Job: guide a cherry pitter's sprung plunger on its column, and catch it at the top of its travel.

Datum: the centre of the plunger's mouth, z up, rest position.

The part is fixed inside an ABS sleeve. The sleeve's bore is 38.8 x 34.8 mm from z 0 to 10, and 37.8 x 33.8 mm above that, both measured at z 0 and narrowing by 0.6° a side. The ABS column inside it is 35 mm along x and 29 mm along y, with its top at z 38.

On each y side the column has a hook 16 mm wide and 1.3 mm proud, whose catching face looks down at z 23. A gusset under it, 6 mm wide at the hook and narrowing downward by 3° a side, rises from the column at z 5.

The punch's points, 66.5 mm below the mouth, may stray 1.5 mm from the axis. The spring pushes the plunger up with 5 N at rest; a plunger let fly may bring 600 N, by estimate. 60,000 a year, washed at 60 °C. Our mould tools have no lifters.

Straying is a matter of bearing length, so the part bears on the column twice: with a ring at the mouth, and with the tips of two cheeks that rise beside the column to z 37. Each has 0.2 mm of play a side, or 0.33 mm where only its corners bear. The points can then stray 0.33 + 66.5 × 0.53/37 = 1.3 mm.

I mould it in ABS, like the sleeve, so that cement bonds both. The outside follows the bore with 0.08 mm left for cement, over the 10 mm ring and the cheeks, so the joint is loaded in shear.

Each cheek has a stepped notch. Its lower part narrows downward with the gusset and clears it by 0.5 mm a side; at z 23 it widens from 7 to 17 mm, and the hook lands on the two steps. The catch is 0.95 mm deep and 9 mm wide on each side, 17 mm² in all. At 600 N that is 35 MPa, close to yield, so it needs a test.

The notches' edges lean 3°, so the two mould halves can shut on each other there without lifters.

The part in FreeCAD (millimetres):

```python
"""Collar. Lines the sleeve's mouth, and bears on the column twice: with its ring at the mouth, and with the tips of its cheeks."""

from math import acos, atan2, cos, radians, sin, tan

import FreeCAD as App
import Part
from FreeCAD import Vector

WALL = 2
DRAFT = 0.6  # degrees, in polished tools
SHUT_OFF = 3  # degrees, on the edges of notches, where cavity and core shut on each other
SLOPE, SHUT_SLOPE = tan(radians(DRAFT)), tan(radians(SHUT_OFF))
COLUMN_PLAN = (-17.5, 17.5, 14.5, 0, 50, 50, 120, 7)
SLEEVE_PLAN = (-20.5, 20.5, 18.5, 0, 50, 50, 120, 11.5)
SIDE = COLUMN_PLAN[2]
SLIT = 1
HOOK_Z = 96
HOOK_W = 16
GUSSET_W = 6
SLEEVE_Z = 73
SLEEVE_WALL = 1.6
REBATE_WALL = 1.1
COLLAR_H, CHEEK_H = 10, 37  # bearings and catch ledges are a collar, as the moulds have no lifters
CHEEK_X, CHEEK_ANGLE, GUIDE_PLAY, BOND = 6, 50, 0.2, 0.08  # the cheeks reach round the column's corners


def arc(centre, radius, start, end):
    """An anticlockwise arc between two directions."""
    circle = Part.Circle(centre, Vector(0, 0, 1), radius)
    return Part.ArcOfCircle(circle, atan2(start.y, start.x), atan2(end.y, end.x)).toShape()


def corner(side, following, corner_r):
    """The centre of the round corner between two bowed sides."""
    (centre, radius), (next_centre, next_radius) = side, following
    a, b = radius - corner_r, next_radius - corner_r
    gap = next_centre - centre
    angle = atan2(gap.y, gap.x) + acos((a**2 + gap.Length**2 - b**2) / (2 * a * gap.Length))
    return centre + Vector(a * cos(angle), a * sin(angle), 0)


def barrel(plan, inset=0):
    """An outline of four bowed sides with round corners."""
    front, back, half, widest, front_r, back_r, side_r, corner_r = plan
    sides = [
        (Vector(back - back_r, 0, 0), back_r),
        (Vector(widest, half - side_r, 0), side_r),
        (Vector(front + front_r, 0, 0), front_r),
        (Vector(widest, side_r - half, 0), side_r),
    ]
    following = sides[1:] + sides[:1]
    corners = [corner(a, b, corner_r) for a, b in zip(sides, following)]
    edges = []
    for i, (centre, radius) in enumerate(sides):
        before, after = corners[i - 1], corners[i]
        edges.append(arc(centre, radius - inset, before - centre, after - centre))
        edges.append(arc(after, corner_r - inset, after - centre, after - following[i][0]))
    return Part.Wire(edges)


def tapered(plan, levels):
    """A loft of one plan through (height, inset) levels."""
    outlines = [barrel(plan, inset).translated(Vector(0, 0, z)) for z, inset in levels]
    return Part.makeLoft(outlines, True, True)


def sleeve_taper(inset, length):
    return tapered(SLEEVE_PLAN, [(0, inset), (length, inset + length * SLOPE)])


def cheeks():
    """The two sectors in which the collar rises beside the column."""
    angle = radians(CHEEK_ANGLE)
    x, y = CHEEK_X + 2 * SIDE / tan(angle), 2 * SIDE
    apex = Vector(0, -CHEEK_X * tan(angle), 0)
    outline = Part.makePolygon([apex, Vector(x, y, 0), Vector(-x, y, 0), apex])
    # leaning the sector outwards drafts both of its edges
    lean = CHEEK_H * SHUT_SLOPE / cos(angle)
    sector = Part.Face(outline).extrude(Vector(0, lean, CHEEK_H))
    return sector.fuse(sector.rotated(Vector(0, 0, 0), Vector(0, 0, 1), 180))


def catch():
    """The stepped notch in each cheek: the gusset runs in its foot, and the hook lands on its steps."""
    foot, step = COLLAR_H - WALL, HOOK_Z - SLEEVE_Z
    edge = [((width + SLIT) / 2 + (z - step) * SHUT_SLOPE, z) for width, z in ((GUSSET_W, foot), (GUSSET_W, step), (HOOK_W, step), (HOOK_W, CHEEK_H))]
    points = [Vector(x, 2 * SIDE, z) for x, z in edge + [(-x, z) for x, z in edge[::-1]]]
    notch = Part.Face(Part.makePolygon(points + points[:1])).extrude(Vector(0, -4 * SIDE, 0))
    foot_edges = [e for e in notch.Edges if e.CenterOfMass.z < COLLAR_H and e.BoundBox.YLength > SIDE]
    return notch.makeFillet(WALL, foot_edges)


slack = GUIDE_PLAY + CHEEK_H * SLOPE
sectors = cheeks()
collar = (
    sleeve_taper(REBATE_WALL + BOND, COLLAR_H)
    .fuse(sleeve_taper(SLEEVE_WALL + BOND, CHEEK_H).common(sectors))
    .cut(tapered(COLUMN_PLAN, [(0, -GUIDE_PLAY), (CHEEK_H, -slack)]).cut(sectors))
    .cut(tapered(COLUMN_PLAN, [(0, -slack), (CHEEK_H, -GUIDE_PLAY)]).common(sectors))
    .cut(catch())
    .removeSplitter()
)

result = collar
Part.show(result)
```
